Top of the robot's head: a domed cover over three cameras, with the emergency stop button in its crown.

Take the head's brim as height 0 and its axis as centre. The brim is flat out to 190 across. A spigot, 172.6 across and 12 high, stands on the brim, with M4 threads at height 6, at the back and 45 degrees either side of it. The cameras look out at height 32, straight ahead and 70 degrees to each side; their hoods are 38 across and reach 78 from the axis. Leave at least 5 mm round them, as the cover shifts when the robot is bumped. The button needs a 22 mm hole, stands on its seat with a body 29.5 across, has a 40 mm head whose underside is 24 above its seat, and reaches 47 below it. The seat is at height 72.

Someone may hit the button with 500 N. Rain must not collect round it. Painted finish; five a year.

At five a year a double-curved cover with a well and a drain is best printed, in tough resin, then sanded and painted. It is printed on its rim, so that the supports stand inside.

The dome is 180 across with a 3 mm wall, which leaves 0.7 round the spigot and over 6 to the camera hoods. It is 96 high, and its foot flares to 188 on the brim. Three 36 mm eyes serve the cameras, and three M4 screws at the back hold it.

The button sits in a 48 mm well, 24 deep, so only its head stands above the crown. A 6 mm pipe, falling by 10 degrees, drains the well through the back of the dome.

A 500 N blow bends the well's 3 mm floor. Spread over its 151 mm rim with a 9 mm lever, that is about 30 N mm per mm, or 20 MPa. The first cap should be thumped to prove it.

The model, in CadQuery:

```python
"""Cap. The dome, with the camera eyes and a drained well for the stop button; its foot flares on to the brim.

Heights count from the ground, so the brim lies at 548; straight ahead is -y.
"""

import math
import cadquery as cq

HEAD_TOP = 548
HEAD_WALL = 3
CAP_R, CAP_TOP, CAP_EDGE, CAP_FLARE = 90, 644, 52, 4
SPIGOT_H = 12
CAP_SCREW_ANGLES = (135, 180, 225)
EYE_Z, EYE_D = 580, 36
EYE_ANGLES = (0, 70, -70)  # the third eye mirrors the second
WELL_D, WELL_Z = 48, 620
DRAIN_D, DRAIN_WALL, DRAIN_FALL = 6, 2, 10  # from the floor of the well out through the back of the cap
CLEAR = {3: 3.4, 4: 4.5, 5: 5.5, 6: 6.6, 8: 9}  # ISO 273 clearance holes
ESTOP_HOLE = 22.3


def facing(angle, radius, z):
    """A plane on the turret that looks outward, so many degrees left of straight ahead."""
    x, y = math.sin(math.radians(angle)), -math.cos(math.radians(angle))
    return cq.Plane(origin=(x * radius, y * radius, z), xDir=(-y, x, 0), normal=(x, y, 0))


def outline(points, radii):
    """A closed outline; radii rounds the corners that it names by their place in the list."""
    flat = cq.Sketch().polygon([*points, points[0]])
    for k, radius in radii.items():
        corner = cq.selectors.NearestToPointSelector((*points[k], 0))
        flat = flat.vertices(corner).fillet(radius).reset()
    return flat


def round_piece(points, radii):
    """A round piece from its half section (radius, z)."""
    return cq.Workplane("XZ").placeSketch(outline(points, radii)).revolve(360, (0, 0, 0), (0, 1, 0))


well, inner, toe = WELL_D / 2, CAP_R - HEAD_WALL, HEAD_TOP + 0.8
wall = [(inner + 0.6, HEAD_TOP), (CAP_R + CAP_FLARE, HEAD_TOP), (CAP_R + CAP_FLARE, toe), (CAP_R, toe), (CAP_R, CAP_TOP), (well, CAP_TOP), (well, WELL_Z),
        (ESTOP_HOLE / 2, WELL_Z), (ESTOP_HOLE / 2, WELL_Z - HEAD_WALL), (well + HEAD_WALL, WELL_Z - HEAD_WALL), (well + HEAD_WALL, CAP_TOP - HEAD_WALL),
        (inner, CAP_TOP - HEAD_WALL), (inner, HEAD_TOP + 1)]
drain = cq.Plane(origin=(0, well, WELL_Z + DRAIN_D / 2 - 1), xDir=(1, 0, 0), normal=(0, 1, -math.tan(math.radians(DRAIN_FALL))))

pipe = round_piece(
    [(well + 1, HEAD_TOP), (CAP_R - 1, HEAD_TOP), (CAP_R - 1, CAP_TOP - 1), (well + 1, CAP_TOP - 1)], {2: CAP_EDGE - 1}
).intersect(cq.Workplane(drain).workplane(offset=-DRAIN_D).circle(DRAIN_D / 2 + DRAIN_WALL).extrude(CAP_R))

cap = (
    round_piece(wall, {3: CAP_FLARE - 0.5, 4: CAP_EDGE, 5: 2, 10: 3, 11: CAP_EDGE - HEAD_WALL})
    .rotate((0, 0, 0), (0, 0, 1), 70)
    .union(pipe)
    .cut(cq.Workplane(drain).workplane(offset=-DRAIN_D).circle(DRAIN_D / 2).extrude(CAP_R))
)
for angle in EYE_ANGLES:
    cap = cap.cut(cq.Workplane(facing(angle, CAP_R, EYE_Z)).circle(EYE_D / 2).extrude(3 * HEAD_WALL, both=True))
for angle in CAP_SCREW_ANGLES:
    seat = facing(angle, CAP_R, HEAD_TOP + SPIGOT_H / 2)
    cap = cap.cut(cq.Workplane(seat).circle(CLEAR[4] / 2).extrude(2 * HEAD_WALL, both=True))
    cap = cap.cut(cq.Workplane(seat).circle(CLEAR[4]).extrude(2 * CAP_FLARE))  # room for the screw's head

result = cap
```
